- Holds a 100 W servo motor in a robot's head and lets its belt be tensioned. The same plate must serve two motors that stand side by side; 1,200 a year.
- Datum: the motor's axis; x is the sliding direction.
- Motor: 40 mm frame, Ø30 pilot 2.5 mm high, two M4 screws on Ø46 at 45°, coming through its 5 mm flange from above. The shaft and its pulley hang below.
- Support: two pillars, Ø11, with M4 threads at x ±25, y 13.5.
- The belt runs about 30 to 40° off x and needs at least 1 mm of adjustment each way.
- The second motor's axis is 43 mm away, toward -y.
- Belt pull about 100 N. Dry, under a cover.

Both pillars lie on one side of the motor, so the plate is a 42 x 41 mm rectangle under the motor's flange with a 63 mm long bar across it to the pillars. Toward the other motor it reaches 20.5 mm, which leaves 2 mm between the two plates.

Slots at the pillars allow 1.5 mm each way along x. Even with the belt 40° off, that changes its centre distance by 1.5 x cos 40° = 1.1 mm. The outline is symmetrical about the motor's middle, so one plate, turned round, does for both sides.

It is laser cut from 4 mm S235. Steel gives the motor's M4 screws a sound thread in that thickness, with no nuts to hold under the motor. The 30.3 mm hole takes the pilot and lets the pulley through. Threads are cut afterwards, and the plate is zinc plated.

CAD program (FreeCAD, mm):

```python
"""Head motor plate. About the motor's axis, drawn upside down: z = 0 is the face under the motor's flange, and +z points down along the shaft. Its slots set the belt's tension."""

import math
import FreeCAD as App
import Part
from FreeCAD import Vector

CLEAR = {2.5: 2.9, 3: 3.4, 4: 4.5, 5: 5.5, 8: 9}  # ISO 273 medium


def polar(r, angle):
    return r * math.cos(math.radians(angle)), r * math.sin(math.radians(angle))


def bolt_circle(d, count, start=0):
    return [polar(d / 2, start + k * 360 / count) for k in range(count)]


SERVO_100 = (40, 68, 5, 30, 46, 2, 4, 8, 25)  # 40 mm frame
HEAD_SLIDE = 1.5
HEAD_PLATE_T = 4
PLATE_SCREWS = [(25, 13.5), (-25, 13.5)]
CENTRE = [(0, 0)]


def bore(d, z0, z1, at=CENTRE):
    return [Part.makeCylinder(d / 2, z1 - z0, Vector(x, y, z0)) for x, y in at]


def slot_plan(w, slide, x, y, z=0):
    r = w / 2
    left, right = x - slide, x + slide
    a, b = Vector(left, y - r, z), Vector(right, y - r, z)
    c, d = Vector(right, y + r, z), Vector(left, y + r, z)
    return Part.Face(Part.Wire([
        Part.LineSegment(a, b).toShape(),
        Part.Arc(b, Vector(right + r, y, z), c).toShape(),
        Part.LineSegment(c, d).toShape(),
        Part.Arc(d, Vector(left - r, y, z), a).toShape(),
    ]))


def slots(w, slide, z0, z1, at):
    """Slots along x in which a screw or boss slides each way."""
    return [slot_plan(w, slide, x, y, z0).extrude(Vector(0, 0, z1 - z0)) for x, y in at]


def servo_holes(servo):
    return bolt_circle(servo[4], servo[5], 45)


half, (x, y) = SERVO_100[0] / 2, PLATE_SCREWS[0]
width, depth = 2 * half + 2, 2 * half + 1
plate = Part.makeBox(width, depth, HEAD_PLATE_T, Vector(-width / 2, -depth / 2, 0))
plate = plate.makeFillet(3, [e for e in plate.Edges if e.BoundBox.ZLength > HEAD_PLATE_T / 2])
ears = slot_plan(10, x + HEAD_SLIDE, 0, y).extrude(Vector(0, 0, HEAD_PLATE_T))
plate = plate.fuse(ears).removeSplitter()
plate = plate.cut(
    bore(SERVO_100[3] + 0.3, 0, HEAD_PLATE_T)
    + bore(SERVO_100[6], 0, HEAD_PLATE_T, servo_holes(SERVO_100))
    + slots(CLEAR[4], HEAD_SLIDE, 0, HEAD_PLATE_T, PLATE_SCREWS)
)

result = plate
Part.show(result)
```
